In a robot's forearm drive, a belt pulley at the rear has to turn the hollow input shaft of a reducer further forward. Design the link between them. Cables pass through its middle inside a fixed sleeve, 43 mm across, which must not be touched.

Distances run rearward from the input shaft's end face. That face is 78 mm across, with four M4 threads on a 68 mm circle and a centring recess, 50 mm wide and 4 deep. A ball bearing, 55 x 72 x 9, sits from 90 to 99 and must be located on its front side. The pulley, bore 55.04 mm, sits from 99 to 116 and is held by an M4 set screw. A fixed guard starts at 118. Around the shaft, a fixed shield leaves 82 mm free up to 14, and narrows to 76 mm at 22.

It turns at 2,500 rpm and carries up to 8 N m. Yearly need: 200.

The torque is almost nothing here: 8 N m gives less than 1 MPa. The sleeve inside and the bearing outside set the sizes.

The bore is 45 mm, which leaves 1 mm all round the sleeve. Under bearing and pulley the outside is 55 mm, so the wall is 5 mm. In front of the bearing it steps up to 59 mm, and that shoulder locates the inner ring. The journal is 0.012 mm over size, so the ring sits tight.

At the front, a 78 mm flange, 6 thick, takes the four M4 screws, and a 3 mm spigot centres the tube in the recess. The rear end stops at 117, 1 mm short of the guard.

A flat, 0.5 mm deep, gives the pulley's set screw a seat, so its burr can't jam the pulley on the journal.

C45 is turned from thick-walled tube, which saves drilling out most of a solid bar. The flat is milled and the flange drilled in a jig.

The part in CadQuery (millimetres):

```python
"""Drive tube. z points forward, and the input shaft's end face lies at z = -67."""

import cadquery as cq

M4_CLEARANCE = 4.5
LEAD_IN = 0.5  # chamfer on the tube's edges
THIN_PRESS = 0.012

FLAT = 0.5  # depth of the flat under the pulley's set screw
PULLEY_W = 14
J4_RECESS = -166
J4_BEARING = (55, 72, 9)
J4_PULLEY_Z = J4_RECESS - 3
DRIVE_TUBE_END = J4_PULLEY_Z - PULLEY_W - 1
TUBE_JOURNAL = (J4_BEARING[0] + THIN_PRESS) / 2
DRIVE_TUBE = [
    (22.5, DRIVE_TUBE_END + LEAD_IN),
    (22.5 + LEAD_IN, DRIVE_TUBE_END),
    (TUBE_JOURNAL - LEAD_IN, DRIVE_TUBE_END),
    (TUBE_JOURNAL, DRIVE_TUBE_END + LEAD_IN),
    (TUBE_JOURNAL, J4_RECESS + 9),
    (29.5, J4_RECESS + 9),
    (29.5, -73),
    (39 - LEAD_IN, -73),
    (39, -73 + LEAD_IN),
    (39, -67 - LEAD_IN),
    (39 - LEAD_IN, -67),
    (24.98, -67),
    (24.98, -64 - LEAD_IN),
    (24.98 - LEAD_IN, -64),
    (22.5 + LEAD_IN, -64),
    (22.5, -64 - LEAD_IN),
]

tube = cq.Workplane("XZ").polyline(DRIVE_TUBE).close().revolve(360, (0, 0, 0), (0, 1, 0))

# Flat for the pulley's set screw
flat = (
    cq.Workplane("XY", origin=(27.5 - FLAT, 0, DRIVE_TUBE_END))
    .box(2.5 + FLAT, 20, J4_PULLEY_Z - 1 - DRIVE_TUBE_END, centered=(False, True, False))
)
tube = tube.cut(flat)

# Clearance holes through the flange
screw_holes = (
    cq.Workplane("XY", origin=(0, 0, -73.2))
    .polarArray(68 / 2, 45, 360, 4)
    .circle(M4_CLEARANCE / 2)
    .extrude(6.4)
)
tube = tube.cut(screw_holes)

result = tube
```
